Job: draw a gripper's aluminium flange plate up against the robot and let it go again by hand key. There are two per unit, 3,000 a year.

Measure depth from the plate's top face and length from the tool axis. The plate has an M5 × 0.8 thread lying level, 5.25 mm deep, open at the plate's end at 32.5 mm. It breaks into the side of a 9 mm vertical hole centred at 17.7 mm, 4.68 mm beside the thread's axis. In that hole stands a hardened stud fixed to the robot, 8.65 mm across, with a 5.9 mm waist centred 4.7 mm deep between 45° flanks. The screw should press on the lower flank. We want about 1 kN of upward pull at 1.5 N·m. Locked, the screw may not stand out of the plate's end. The key comes along a groove 6.4 mm wide.

A screw that moves level has to make an upward force, so its point is a wedge. The taper is 30° in all, from 5 mm down to 2 mm over 5.6 mm. Its axis lies 0.55 mm below the middle of the waist, so the taper meets the lower flank and the reaction lifts the plate. The 1 kN is an estimate until it is tested.

At 14 mm long, the locked screw ends 1.7 mm inside the plate and has about 8 mm of thread beyond the stud's hole. Backing out 5.5 turns clears the stud.

The taper touches the flank over a very small area and is used again and again, so the screw is 42CrMo4, turned in one chucking, then hardened and zinc coated. The head is a broached 2.5 mm hexagon, 2.5 mm deep, whose key passes easily along the groove.

The model, in build123d:

```python
"""Lock screw. A set screw with a long taper point. Origin: the middle of its head."""

import math
from build123d import *

LOCK_D = 5
LOCK_L = 14
LOCK_TIP_D = 2
LOCK_TAPER = 30
LOCK_KEY = 2.5
LOCK_KEY_DEPTH = 2.5
KEY_PLAY, KEY_CHIP_ROOM = 0.06, 0.7  # of broached sockets


def tan(degrees):
    return math.tan(math.radians(degrees))


def turned(profile, plane=Plane.XY):
    """A body of revolution about the plane's normal, from its outline as (radius, height)."""
    with BuildPart() as body:
        with BuildSketch(Plane(plane.origin, plane.x_dir, -plane.y_dir)):
            Polygon(*profile, align=None)
        revolve(axis=Axis(plane.origin, plane.z_dir))
    return body.part


def rod(steps, plane=Plane.XY):
    """A solid body of revolution through (diameter, height) steps."""
    return turned([(0, steps[0][1]), *[(d / 2, z) for d, z in steps if d], (0, steps[-1][1])], plane)


def key_socket(key, depth, plane):
    """A broached hexagon socket over its pilot hole, which goes in along the plane's normal."""
    end = depth + KEY_CHIP_ROOM
    with BuildPart() as socket:
        add(rod([(key, 0), (key, end), (0, end + key / 2 / tan(70))], plane))
        with BuildSketch(plane):
            RegularPolygon((key + KEY_PLAY) / 2, 6, major_radius=False)
        extrude(amount=depth)
    return socket.part


LOCK_TAPER_L = (LOCK_D - LOCK_TIP_D) / 2 / tan(LOCK_TAPER / 2)

with BuildPart() as screw:
    add(rod([(LOCK_TIP_D, -LOCK_L), (LOCK_D, LOCK_TAPER_L - LOCK_L), (LOCK_D, -0.5), (LOCK_D - 1, 0)]))
    add(key_socket(LOCK_KEY, LOCK_KEY_DEPTH, Plane((0, 0, 0), (1, 0, 0), (0, 0, -1))), mode=Mode.SUBTRACT)

result = screw.part
```
